Shaft for a 7,000 rpm servo motor. Stations are millimetres behind the mounting face.

- Machine end: 9 j6 from -19.7 to 0.3, true within 0.03; key 3 x 3 x 14 with 7.15 left under it; M3 thread, 9 deep. Behind it, up to the front bearing, a 12 mm seal lip may run.
- Front bearing, bore 12: 8 to 16, pressed on from the front.
- Rotor core, bore 14: 21 to 77, slid on from the rear and bonded; key 3 x 3 x 36.
- Brake hub, bore 12: 89.5 to 99.5, pressed; key 3 x 3 x 8. The brake behind it has a 12.5 bore.
- Rear bearing, bore 10: 136.7 to 144.7, then a 10 x 1 circlip.
- Encoder: 1:3 taper socket, 6.5 at its mouth, at 151; M3 centre screw.

Loads: 2.8 Nm peak, 150 N sideways at -9.7, 1.5 Nm from the brake. 3,000 a year.

Bearings, core and hub go on from one end or the other, so the diameters climb from both ends to a 16 mm collar between front bearing and core. I turn it from 42CrMo4 bar and grind all seats in one holding, which keeps the machine end true to the bearings.

From the front come 9, 11.92 and 12.01 mm. The 11.92 mm step lets the bearing slide on freely and gives a seal lip its track. As plain bar it is too soft for that: at 7,000 rpm the lip rubs at 4.4 m/s, which asks for 55 HRC, and the bar has about 30. So I have the step induction-hardened to 55 HRC, 1 mm deep, before it is ground. The wheel then plunges straight in, to Ra 0.2 to 0.8 µm, which leaves no spiral marks to pump oil past the lip. The end keyway stops 6 mm short of the step, so it stays out of the hardened zone. From the rear come 10.01 mm for the bearing, 11.8 mm through the brake, 12.03 mm for the hub's press fit, a 13.6 mm waist that stops the hub, and 13.97 mm for the core, which leaves 0.03 mm for the bond.

All three keyways lie in line, so they are milled in one setting. The end keyway is the weakest place in twist: a 7.15 mm round bar would see 2,800 / 72 = 39 MPa at peak. The end thread's hole raises this, but even twice as much would be low for this steel. The end thread has a centre countersink.

The part in CadQuery (millimetres):

```python
"""Shaft. Its z are stations. The keyways look to +y."""

from math import radians, tan
import cadquery as cq

REAR_HOUSING_AT = 130
LEAD_IN, EDGE = 0.5, 0.3  # chamfers on fits, and on other edges
SCREWS = {2.5: (4.5, 2.5, 2, 0.45, 2.9, 5), 3: (5.5, 3, 2.5, 0.5, 3.4, 6)}
PITCH = {d: row[3] for d, row in SCREWS.items()}
BIG = 3
BRAKE_SEAT_Z = 3
HUB_Z = 14.5
SHEET_T = 0.5
SHEETS = 100
STACK_AT = 24
STACK_L = SHEETS * SHEET_T
STACK_END = STACK_AT + STACK_L
TIP_AT, STEP_AT, END_D, STEP_D, END_TAP_L = -19.7, 0.3, 9, 11.92, 9  # the step, a seal's track, is induction-hardened to 55 HRC, then plunge-ground
KEY_W = 3
KEY_L = 14
KEY_FLOOR = 7.15
KEYWAY_W = KEY_W - 0.02  # P9
FRONT_BEARING = (12, 28, 8, 17.1, 17.7)
REAR_BEARING = (10, 26, 8, 15.1, 15.7)
BEARING_GRIP = 0.01
BEARING_PROUD = 0.2  # how far the rear bearing stands out of its seat in the housing, where a plate clamps it
SHOULDER_Z = HUB_Z + BEARING_PROUD - REAR_BEARING[2]
FRONT_BEARING_AT, REAR_BEARING_AT = 8, REAR_HOUSING_AT + SHOULDER_Z
COLLAR_D, CORE_D, CORE_PLAY, WAIST_D, HUB_BORE, HUB_GRIP, TAIL_SHAFT_D = 16, 14, 0.03, 13.6, 12, 0.03, 11.8
CORE_KEY_L = 36
KEY_DEPTH = 1.8
CLIP_GROOVE_D = 9.6
CLIP_GROOVE_W = 1.1
SHAFT_END_AT = 151
TAPER_D, TAPER_L, TAPER, CENTRE_TAP_L = 6.5, 4.5, 1 / 3, 12  # the encoder's 1:3 socket
END_RING_T = 3
BRAKE_L = 29
BRAKE_AT = REAR_HOUSING_AT + BRAKE_SEAT_Z - BRAKE_L
AIR_GAP = 0.2
ARMATURE_T = 3.8
DISC_T = 5
SPACER_SUNK = 2
SPACER_L = SPACER_SUNK + AIR_GAP + ARMATURE_T + DISC_T
WEAR_ROOM = 0.5
HUB_L = 10
HUB_KEY_L = 8
DISC_AT = BRAKE_AT + SPACER_SUNK - SPACER_L
HUB_AT = DISC_AT + DISC_T - WEAR_ROOM - HUB_L


def turned(*points):
    """A half section through (diameter, z) points, revolved about z."""
    return cq.Workplane("XZ").polyline([(d / 2, z) for d, z in points]).close().revolve(360, (0, 0, 0), (0, 1, 0))


def drill_depth(d, thread_l):
    """How deep the tap drill's full diameter goes under a blind thread."""
    return thread_l + 2 * PITCH[d]


def tapped(d, start, thread_l):
    """A blind tapped hole on the axis from a level, along z (thread_l > 0) or against it."""
    way, core = (1 if thread_l > 0 else -1), d - PITCH[d]
    level = cq.Workplane("XY", origin=(0, 0, start))
    thread = level.circle(d / 2).extrude(thread_l)
    return thread.union(level.circle(core / 2).extrude(way * drill_depth(d, abs(thread_l))))


def make_key(length, round_ends, width=KEY_W):
    """DIN 6885, along z and standing on y = 0: the far end is round, the near one round or square."""
    key = cq.Workplane("XZ").center(0, length / 2).slot2D(length, width, 90).extrude(-KEY_W)
    if round_ends == 1:
        key = key.union(cq.Workplane("XY").box(width, KEY_W, length / 2, centered=(True, False, False)))
    return key


FRONT_SEAT_D, REAR_JOURNAL_D = FRONT_BEARING[0] + BEARING_GRIP, REAR_BEARING[0] + BEARING_GRIP
CORE_SEAT_D, HUB_SEAT_D = CORE_D - CORE_PLAY, HUB_BORE + HUB_GRIP
COLLAR_AT, CORE_AT, CORE_END = FRONT_BEARING_AT + FRONT_BEARING[2], STACK_AT - END_RING_T, STACK_END + END_RING_T
CLIP_AT = REAR_BEARING_AT + REAR_BEARING[2]
SHAFT_FRONT = [(END_D - 2 * LEAD_IN, TIP_AT), (END_D, TIP_AT + LEAD_IN), (END_D, STEP_AT), (STEP_D - 2 * EDGE, STEP_AT), (STEP_D, STEP_AT + EDGE),
               (STEP_D, FRONT_BEARING_AT - 1), (FRONT_SEAT_D, FRONT_BEARING_AT - LEAD_IN), (FRONT_SEAT_D, COLLAR_AT), (COLLAR_D - 2 * EDGE, COLLAR_AT),
               (COLLAR_D, COLLAR_AT + EDGE), (COLLAR_D, CORE_AT)]
SHAFT_REAR = [(REAR_JOURNAL_D - 2 * LEAD_IN, SHAFT_END_AT), (REAR_JOURNAL_D, SHAFT_END_AT - LEAD_IN), (REAR_JOURNAL_D, REAR_BEARING_AT), (TAIL_SHAFT_D, REAR_BEARING_AT),
              (TAIL_SHAFT_D, HUB_AT + HUB_L + 1), (HUB_SEAT_D, HUB_AT + HUB_L), (HUB_SEAT_D, HUB_AT), (WAIST_D, HUB_AT),
              (WAIST_D, CORE_END + 1), (CORE_SEAT_D, CORE_END), (CORE_SEAT_D, CORE_AT)]
SOCKET = [(TAPER_D, SHAFT_END_AT), (TAPER_D - TAPER * TAPER_L, SHAFT_END_AT - TAPER_L)]
KEY_Y, HUB_KEY_Y, HUB_KEY_AT = KEY_FLOOR - END_D / 2, HUB_BORE / 2 - KEY_DEPTH, HUB_AT + (HUB_L - HUB_KEY_L) / 2
CORE_KEY_Y, CORE_KEY_AT = CORE_D / 2 - KEY_DEPTH, STACK_AT + (STACK_L - CORE_KEY_L) / 2
CENTRE_SINK_D = 4.2  # countersink of the end thread

result = (
    turned((0, TIP_AT), *SHAFT_FRONT, *reversed(SHAFT_REAR), *SOCKET, (0, SHAFT_END_AT - TAPER_L))
    .cut(turned((CLIP_GROOVE_D, CLIP_AT), (COLLAR_D, CLIP_AT), (COLLAR_D, CLIP_AT + CLIP_GROOVE_W), (CLIP_GROOVE_D, CLIP_AT + CLIP_GROOVE_W)))
    .cut(tapped(BIG, TIP_AT, END_TAP_L))
    .cut(turned((0, TIP_AT), (CENTRE_SINK_D, TIP_AT), (0, TIP_AT + CENTRE_SINK_D / 2 / tan(radians(30)))))
    .cut(tapped(BIG, SHAFT_END_AT, -CENTRE_TAP_L))
    .cut(make_key(KEY_L, 1, KEYWAY_W).translate((0, KEY_Y, TIP_AT)))
    .cut(make_key(CORE_KEY_L, 2, KEYWAY_W).translate((0, CORE_KEY_Y, CORE_KEY_AT)))
    .cut(make_key(HUB_KEY_L, 2, KEYWAY_W).translate((0, HUB_KEY_Y, HUB_KEY_AT)))
)
```
